Please design the outer race for the wheel bearings of a road bicycle. Use the plane of the ball centres as datum, with plus toward the outside of the hub.

Ten steel balls of 4.76 mm run on a circle of 9.2 mm radius. The inner race, a cone on a 10 mm axle, is screwed in from outside to take out play; its collar is 22.6 mm in diameter from +2.4 to +4 mm. The aluminium hub has a seat 26.0 mm in diameter, from its end at +4 mm to a floor at -4 mm, with an 11.5 mm hole beyond.

A bump puts about 900 N on one bearing. On the driven side the chain can add 5,200 N in a hard start, since the smallest sprocket lies outside the bearing. Grease is the only other protection against rain. Each bicycle has four, so 8,000 a year.

Balls on a soft race would soon dent it, and the aluminium hub can't serve as one. The cup is therefore a separate ring of 16MnCr5, turned, case-hardened and ground: hard at the track, tough behind it.

It fills the seat, 8 mm high. The outside is 26.08 mm, so it presses in 0.08 mm tight, and a 1 mm lead starts it straight. The track's radius is 2.41 mm, only 0.03 mm more than the ball's, which spreads the contact. The wall behind it is 1.4 mm and the floor 1.6 mm, both backed by the hub.

The mouth is 23.2 mm wide. Around the cone's collar that leaves a gap of 0.3 mm, which holds grease in and most dirt out. The 15 mm hole in the floor clears the axle.

In a hard start the most loaded ball, pressed at about 45 degrees, takes about 5 x 5,200 / (10 x cos 45°) = 3,700 N. Whether that marks the track is to be tested.

CAD program (OpenSCAD, mm):

```openscad
// Hub cup.

$fn = 96;

HUB_BALLS = [4.76, 9.2, 10];
BALL_PLAY = 0.03;
TIGHT = 0.08;
HUB_CUP_D = 26;
CUP_HALF = 4;

// The ball track: its radius, and its corner (r, z) below the row
ball = HUB_BALLS[0] / 2 + BALL_PLAY;
r = HUB_BALLS[1] + ball;
z = -ball;
seat = (HUB_CUP_D + TIGHT) / 2;

rotate_extrude()
    polygon(concat(
        [
            [7.5, -CUP_HALF],
            [seat - 0.5, -CUP_HALF],
            [seat, -CUP_HALF + 1],
            [seat, CUP_HALF],
            [r, CUP_HALF]
        ],
        [for (i = [0 : $fn / 4])
            let (a = -i * 360 / $fn)
            [HUB_BALLS[1] + ball * cos(a), ball * sin(a)]],
        [[7.5, z]]
    ));
```
